We need the lid for a small wheel gearbox on a floor robot; there is one at each side, so 200,000 a year. Put the datum on the wheel's axle, x toward the motor, z outward from the motor's mounting face.

The case is open at z 17. Its outline there is a belt round two circles of radius 17.2 at x 0 and x 51, and it takes 2.2 mm screws at (9, ±16.5) and (68, 0). Two fixed 2 mm gear pins at x 18 and x 36 end at z 19 and need support there. The gears on them end at z 16.2 and 12.5 and want 0.25 mm of end play. A 4 × 7 × 4 bronze bush for the axle sits at z 16.1 to 20.1 and carries up to 30 N. The dished wheel's hub starts at z 21.4, its rim at z 21. Keep hair and dust out.

The cover is an ABS moulding: a 1.8 mm plate, flush with the case's outline. What needs more depth than the plate gets a boss on both faces.

The pins end just above the plate's outer face at z 18.8, so their holes are blind and closed by 1.2 mm of plastic, which keeps dust out. They are 2.05 mm wide at the closed end and widen toward the mouth, so the cover slips over pins already fixed in the case. Inside, the bosses reach down to 0.25 mm above each gear.

The bush is pressed from inside into a 6.92 mm seat against a 1 mm shoulder. That boss ends at z 21.1, 0.3 mm short of the wheel's hub. Everything is symmetric about the line of gears, so one tool serves both sides.

The part in CadQuery (millimetres):

```python
"""Gear cover."""

from math import radians, tan
import cadquery as cq

DRAFT, RIB_DRAFT, LAND = 1, 0.6, 3  # a press seat is parallel over its land only
SMALL = (4.6, 1.7, 2.4)
MODULE = 0.6
PINION_TEETH, GEAR_TEETH = 12, 48
STAGE = MODULE * (PINION_TEETH + GEAR_TEETH) / 2
GEAR_W, PINION_W, OUTPUT_W, END_PLAY = 3, 6.5, 5.5, 0.25
CASE_R = 17.4
LAYERS = (3, 6.7, 10.4)
GEAR_PIN_D = 2
GEAR_PIN_L = 18
GEAR_PIN_Z = 1
WHEEL_PIN_L, WHEEL_PIN_Z = GEAR_PIN_L + 2, GEAR_PIN_Z - 2  # the wheels' gear pins reach on into bosses behind the case's floor
PIN_SLIP = GEAR_PIN_D + 0.05
LEAD_IN = 0.3
WHEEL_TRAIN = (3 * STAGE, 2 * STAGE, STAGE)  # motor, first gear, second gear, from the output's axis
CASE_H = 17
COVER_T = 1.8
BUSH_BORE = 4
BUSH_D = 7
BUSH_L = 4
COVER_SCREWS = [(9, -16.5), (9, 16.5), (68, 0)]


def cone(d, z0, z1, draft):
    """A round body, d across at z0, carried up or down to z1. It leans in by the draft on its way, or out if that is negative."""
    height = abs(z1 - z0)
    tip_r = d / 2 - height * tan(radians(draft))
    return cq.Workplane(
        obj=cq.Solid.makeCone(d / 2, tip_r, height, cq.Vector(0, 0, z0), cq.Vector(0, 0, z1 - z0))
    )


def post(d, z0, z1, draft=RIB_DRAFT):
    """A round post from z0 to its tip at z1, where it is d across."""
    return cone(d, z1, z0, -draft)


def bore(d, z0, z1):
    return cq.Workplane("XY", origin=(0, 0, z0)).circle(d / 2).extrude(z1 - z0)


OUTER_BUSH_Z = LAYERS[2] + OUTPUT_W + 0.2

top = CASE_H + COVER_T
case_r = CASE_R - 0.2
case_l = WHEEL_TRAIN[0] - 3

cover = (
    cq.Workplane("XY", origin=(0, 0, CASE_H))
    .center(case_l / 2, 0)
    .slot2D(case_l + 2 * case_r, 2 * case_r)
    .extrude(COVER_T, taper=DRAFT)
)
for x, y in COVER_SCREWS:
    cover = cover.union(cone(SMALL[0] - 0.1, CASE_H, top, DRAFT).translate((x, y, 0)))
    cover = cover.cut(bore(SMALL[2], CASE_H, top).translate((x, y, 0)))

for place, layer in zip(WHEEL_TRAIN[1:], LAYERS):
    mouth = layer + GEAR_W + PINION_W + END_PLAY
    pin_top = WHEEL_PIN_Z + WHEEL_PIN_L
    cover = (
        cover.union(post(5, CASE_H, mouth).translate((place, 0, 0)))
        .union(post(5, top, pin_top + 1.3).translate((place, 0, 0)))
        .cut(cone(PIN_SLIP, pin_top + 0.1, layer, -RIB_DRAFT).translate((place, 0, 0)))
        .cut(cone(PIN_SLIP + 2 * LEAD_IN, mouth, mouth + LEAD_IN, 45).translate((place, 0, 0)))
    )

# A press seat that leads in from its mouth to a parallel land
seat_d = BUSH_D - 0.08
seat_end = OUTER_BUSH_Z + BUSH_L
cover = (
    cover.union(post(BUSH_D + 3.4, CASE_H, OUTER_BUSH_Z + 0.2))
    .union(post(BUSH_D + 3.4, top, seat_end + 1))
    .cut(bore(seat_d, seat_end - LAND, seat_end))
    .cut(cone(seat_d, seat_end - LAND, OUTER_BUSH_Z, -10))
    .cut(bore(BUSH_BORE + 0.6, OUTER_BUSH_Z, seat_end + 1))
)

result = cover
```
